A robot arm's forearm has two servos in one plate. This part lies parallel to that plate, behind the servos, and carries the free pivots opposite their shafts.

Datum: elbow axis; the wrist axis is at x 110 mm.

- Pivots: bought self-clinching M3 standoffs, 4.2 mm across, at (0, 0) and (110, 0), in line with the servo shafts.
- Servo plate: joined by two 25 mm standoffs with M3 studs toward this part, at (68.5, −23) and (36, −1). These alone set the alignment.
- The wrist servo's flat lead, 3.9 mm wide, leaves at 15° from x, bends back past its case and must get out behind this part.
- Another servo swings past the wrist, 20.4 mm from its axis.
- Two lead sockets, 18 × 10 mm, are taped to the outside.
- Load: about 10 N at each pivot when the arm jams, and knocks.
- 1,500 a year.

Alignment decides this part. The studs screw into M3 threads in the plate, where they centre, instead of floating in clearance holes. Threads and pivot holes are made in one jig, so both pivots land opposite their shafts.

The load is small, so 2 mm of 6061-T6, laser-cut, is enough. The pivots clinch into 4.2 mm holes, which needs a plate softer than they are; aluminium suits steel standoffs.

At the wrist the plate ends in an 18.4 mm radius, 2 mm inside the path of the passing servo. The wrist servo's lead would have to bend round this end, into that path. A notch 5.5 mm wide, starting 13.5 mm from the wrist axis and running out at 15°, takes the 3.9 mm lead through the plate instead.

A window of 32.5 × 9.5 mm lightens the middle. Between it and the wrist, the plate gives the sockets' tape a flat face.

CAD program (CadQuery, mm):

```python
"""Forearm idler plate. The standoffs' studs centre in its threads, and so hold both pivots on their servos' axes."""

from math import cos, radians, sin
import cadquery as cq

SHEET = 2
EDGE_R, SLOT_R = 1.5, 1  # corners of the window (the outline's have twice this radius), and of the notch
M3 = 3
FORE_L = 110
PITCH_SERVO_ANGLE = 15
FORE_END_R = 18.4
FORE_TAIL_ANGLES, FORE_NOSE_ANGLES = (113, 212), (-28, 58)
FORE_TOP = [(13, -23.5), (68, -27)]
FORE_BOTTOM = [(60, 3), (40, 3.5), (22, 5)]
FORE_WINDOW, FORE_WINDOW_AT, FORE_WINDOW_ANGLE = (32.5, 9.5), (53.5, -11.5), -5
FORE_STANDOFFS = [(68.5, -23), (36, -1)]
LEAD_NOTCH_X, LEAD_NOTCH_W = 13.5, 5.5  # in the plate's nose: it leads the wrist servo's wires out of the passing servo's way
PIVOT_D = 4.2


def polar(radius, angle, centre=(0, 0)):
    return (centre[0] + radius * cos(radians(angle)), centre[1] + radius * sin(radians(angle)))


WRIST_AT = (FORE_L, 0)


def forearm_plate():
    tail = [polar(FORE_END_R, angle) for angle in FORE_TAIL_ANGLES]
    nose = [polar(FORE_END_R, angle, WRIST_AT) for angle in FORE_NOSE_ANGLES]
    outline = (
        cq.Workplane("XY")
        .polyline([tail[1], *FORE_TOP, nose[0]])
        .threePointArc((FORE_L + FORE_END_R, 0), nose[1])
        .polyline([*FORE_BOTTOM, tail[0]], includeCurrent=True)
        .threePointArc((-FORE_END_R, 0), tail[1])
        .close()
        .extrude(SHEET)
        .edges("|Z")
        .fillet(2 * EDGE_R)
    )
    window = (
        cq.Workplane("XY")
        .box(*FORE_WINDOW, SHEET, centered=(True, True, False))
        .edges("|Z")
        .fillet(EDGE_R)
        .rotate((0, 0, 0), (0, 0, 1), FORE_WINDOW_ANGLE)
        .translate((*FORE_WINDOW_AT, 0))
    )
    return outline.cut(window)


notch = (
    cq.Workplane("XY")
    .box(FORE_END_R, LEAD_NOTCH_W, SHEET, centered=(False, True, False))
    .edges("|Z")
    .fillet(SLOT_R)
    .translate((LEAD_NOTCH_X, 0, 0))
    .rotate((0, 0, 0), (0, 0, 1), PITCH_SERVO_ANGLE)
    .translate((*WRIST_AT, 0))
)

plate = (
    forearm_plate()
    .cut(notch)
    .faces(">Z")
    .workplane(origin=(0, 0, 0))
    .pushPoints([(0, 0), WRIST_AT])
    .hole(PIVOT_D)  # for the idler pivots
    .faces(">Z")
    .workplane(origin=(0, 0, 0))
    .pushPoints(FORE_STANDOFFS)
    .hole(M3)
)

result = plate
```
